Design the cap that closes the drain of a crop sprayer's tank and passes its liquid on to the pump. The operator takes it off by hand, often wet, to clean the strainer.

Datum: the plane on which the gasket lies, z up.

- Tank outlet: M50 x 2 male thread, 11.5 mm long, its end at z = 1.7 when tight. Above it a 60 mm flange begins at z = 17.2.
- Gasket: 50.8 mm outside, 35 mm inside, 2 mm thick; it should stay in the cap.
- Strainer: rim 37.7 mm in diameter and 2 mm thick, held down by the gasket.
- Hose elbow from below: M14 x 1.5, 6 mm long, sealed by an O-ring of 15 x 1.5 mm on the cap's underside.

0.1 bar, oil-based and water-based chemicals, 300 a year.

HDPE resists the chemicals and is turned from rod. Both threads are cut in one chucking, so the elbow sits square to the outlet.

Outside it is 61 mm in diameter and 25 mm high. Twelve flutes, 2 mm deep and 18 mm long, give wet fingers a hold and leave over 3 mm of wall behind the thread.

The floor is 8 mm thick. A recess of 38 x 2 mm takes the strainer's rim flush, and 6 mm remains for the elbow's thread. The underside is flat round the hole for the O-ring.

Above the floor, a relief of 50.6 mm, 4 mm high, holds the slightly larger gasket behind the thread, so it doesn't drop out when the cap comes off. The M50 thread then runs up to z = 17 and engages for about 9 mm. The rim stops 0.2 mm below the outlet's flange, so a strong hand can't crush the gasket below 1.5 mm.

CAD program (CadQuery, mm):

```python
"""Outlet cap. Its floor at z = 0, fluted for a wet hand. Threads: M50 x 2 for the sump, M14 x 1.5 for the elbow."""

import cadquery as cq

SUMP_D = 50
OUTLET_D = 61
OUTLET_DEPTH = 17
OUTLET_FLOOR = 8
OUTLET_FLUTES, FLUTE_D, FLUTE_DEPTH, FLUTE_L = 12, 10, 2, 18
OUTLET_RELIEF = (50.6, 4)
STRAINER_RIM = 38
STRAINER_SEAT = 2
ELBOW_THREAD = (14, 1.5)


def turned(profile):
    """The body that a profile of (radius, z) sweeps about Z."""
    return cq.Workplane("XZ").polyline(profile).close().revolve(360, (0, 0), (0, 1))


FLUTE_R = (OUTLET_D + FLUTE_D) / 2 - FLUTE_DEPTH

r, bore, seat, relief = OUTLET_D / 2, SUMP_D / 2, STRAINER_RIM / 2, OUTLET_RELIEF[0] / 2
cap = turned([(ELBOW_THREAD[0] / 2, -OUTLET_FLOOR), (r - 2, -OUTLET_FLOOR), (r, 2 - OUTLET_FLOOR), (r, OUTLET_DEPTH - 1), (r - 1, OUTLET_DEPTH), (bore, OUTLET_DEPTH),
              (bore, OUTLET_RELIEF[1]), (relief, OUTLET_RELIEF[1]), (relief, 0), (seat, 0), (seat, -STRAINER_SEAT), (ELBOW_THREAD[0] / 2, -STRAINER_SEAT)])
flutes = (
    cq.Workplane("XY", origin=(0, 0, -OUTLET_FLOOR))
    .polarArray(FLUTE_R, 0, 360, OUTLET_FLUTES)
    .circle(FLUTE_D / 2)
    .extrude(FLUTE_L)
)

result = cap.cut(flutes)
```
